- Purpose: a coloured field behind the controls on the outside of a clear door, 264 mm wide and 150 mm high.
- Datum: the door's lower left corner, seen from the front; sizes in mm.
- Three push buttons in 22.3 holes at (124, 74), (164, 74) and (204, 74), with bezels of 29.5.
- Five lamps in 8.2 holes at (63, 105), (144, 120), (164, 120), (184, 120) and (204, 120), with bezels of 11.
- A rocker switch at (63, 74), in a door cut-out 22.2 wide and 30.2 high. Its rim is 27 × 39. It snaps behind a total of 2.5, and the door is 2.0 thick there.
- Hinge leaves reach to 17 from the left edge; a grip begins at 251.
- Wiped with wet gloves; splashes of etchant.
- 60 a year.

The rocker settles the thickness. It snaps behind 2.5 mm and the door gives 2.0 mm, so the film is 0.5 mm. PET of that gauge lies flat, stands splashes and wiping, and is cut by laser without a die, which 60 a year would not repay.

The outline is 208 × 128 mm, from 31 to 239 mm across the door. That leaves 14 mm to the hinges and 12 mm to the grip. The corners are rounded to 4 mm, since a sharp corner is where a stuck film starts to peel.

Button and lamp holes match the door's. The rocker's opening is 2 mm larger each way, 24.2 × 32.2 mm, so that the door and not the film locates the switch. Its rim still covers the edge by 1.4 mm at the sides and 3.4 mm at top and bottom.

CAD program (FreeCAD, mm):

```python
"""Fascia, seen from the front. The door's lower left corner lies at x = 52, y = 60; z = 0 is the face stuck to the door."""

import FreeCAD as App
import Part
from FreeCAD import Vector

GAP = 1  # from the rocker's cut-out to the film, on each side
FASCIA, FASCIA_T, FASCIA_R = (83, 291, 70, 198), 0.5, 4
CONTROL_Z = 134
ROCKER_X = 115
ROCKER_CUT = (22.2, 30.2)
BUTTON_X = (176, 216, 256)
BUTTON_HOLE = 22.3
LAMPS, LAMP_HOLE = [(ROCKER_X, 165)] + [(196 + 20 * k, 180) for k in range(4)], 8.2


def span(u0, u1, v0, v1, r):
    """A rectangle between four edges, with round corners, as thick as the fascia."""
    box = Part.makeBox(u1 - u0, v1 - v0, FASCIA_T, Vector(u0, v0, 0))
    corners = [e for e in box.Edges if e.BoundBox.ZLength > FASCIA_T / 2]
    return box.makeFillet(r, corners)


def holes(d, *places):
    """Round holes through the fascia."""
    return [Part.makeCylinder(d / 2, FASCIA_T, Vector(x, y, 0)) for x, y in places]


def control_holes(ease=0):
    w, h = ROCKER_CUT[0] + ease, ROCKER_CUT[1] + ease
    cuts = holes(BUTTON_HOLE, *[(x, CONTROL_Z) for x in BUTTON_X])  # IEC 60947-5-1, 22 mm
    cuts += holes(LAMP_HOLE, *LAMPS)
    cuts.append(span(ROCKER_X - w / 2, ROCKER_X + w / 2, CONTROL_Z - h / 2, CONTROL_Z + h / 2, 1))
    return cuts


fascia = span(*FASCIA, FASCIA_R).cut(control_holes(2 * GAP))

result = fascia
Part.show(result)
```
